M4 screws hold an acetal plate in an aluminium housing, yet the plate must slide as it warms and its plastic must not carry the screws' preload. This part goes round each screw. Datum: housing floor.

- Plate at the screw: underside at 1 mm, upper side at 9 mm, on a soft sponge that pushes it up.
- Hole in the plate 6.2 mm; at one end of the plate a slot 7.2 × 6.2 mm, in which the plate moves 0.54 mm each way. Dowels hold the other end; one of its round holes lies 46.7 mm from them towards the middle, and there the plate moves 0.18 mm each way.
- Room above the plate: a notch 9 mm wide. The plate's front face is at 15 mm, and the 4 mm high, 7 mm wide screw head must stay below it.
- Plate lift: 0.2 mm at most, never clamped.
- Tightening torque 2 N m, about 2.5 kN.
- Temperature -25 to 60 °C. Quantity 2,400 a year.

The sleeve carries the screw's preload straight to the housing and keeps the plate down with a collar.

The length under the collar is what counts: 9.1 mm against the plate's 9.0 mm, which leaves 0.1 mm of float. The collar is 7.6 mm across and 0.8 mm thick. It overlaps the 6.2 mm hole by 0.7 mm a side and fits the 9 mm notch. In all the sleeve is 9.9 mm long, so the screw head ends at 13.9 mm, 1.1 mm below the front face.

A 6.0 mm outside gives the slots 0.6 mm each way for the 0.54 mm movement. The round hole 46.7 mm from the dowels has only 0.1 mm each way for its 0.18 mm, so there the plate binds on the sleeve. The plate's designer is asked to make that hole a 7.2 × 6.2 mm slot too, which gives the same 0.6 mm each way round this sleeve. With a 4.2 mm bore for the screw, the section is 14.4 mm², and 2,500 / 14.4 = 173 MPa. 6061-T6 yields near 276 MPa, so it holds.

A sharp edge on the bore would be in the screw head's way: the fillet under an M4 head may be 4.7 mm across, so the head would sit on that edge and lose preload as the edge crushes. The bore therefore has a 0.3 mm × 45° chamfer at the collar end, which opens it to 4.8 mm.

A round part with one step, needed by the thousand, is turned from bar.

The part in CadQuery (millimetres):

```python
"""Sleeve."""

import cadquery as cq

PLATE_THICK = 14
NOTCH_DEPTH = 6
SLEEVE = 6
SLEEVE_BORE = 4.2
SLEEVE_CHAMFER = 0.3  # clears the fillet under the screw head
SLEEVE_COLLAR = 7.6
SLEEVE_COLLAR_THICK = 0.8
PLATE_FLOAT = 0.1
SPONGE_GAP = 1
RECESS_DEPTH = PLATE_THICK + SPONGE_GAP
SLEEVE_LENGTH = RECESS_DEPTH - NOTCH_DEPTH + PLATE_FLOAT + SLEEVE_COLLAR_THICK

under = SLEEVE_LENGTH - SLEEVE_COLLAR_THICK
sleeve = (
    cq.Workplane("XY")
    .circle(SLEEVE / 2)
    .circle(SLEEVE_BORE / 2)
    .extrude(SLEEVE_LENGTH)
    .union(
        cq.Workplane("XY", origin=(0, 0, under))
        .circle(SLEEVE_COLLAR / 2)
        .circle(SLEEVE_BORE / 2)
        .extrude(SLEEVE_COLLAR_THICK)
    )
    .faces(">Z")
    .edges(cq.selectors.RadiusNthSelector(0))  # the bore's edge
    .chamfer(SLEEVE_CHAMFER)
)

result = sleeve
```
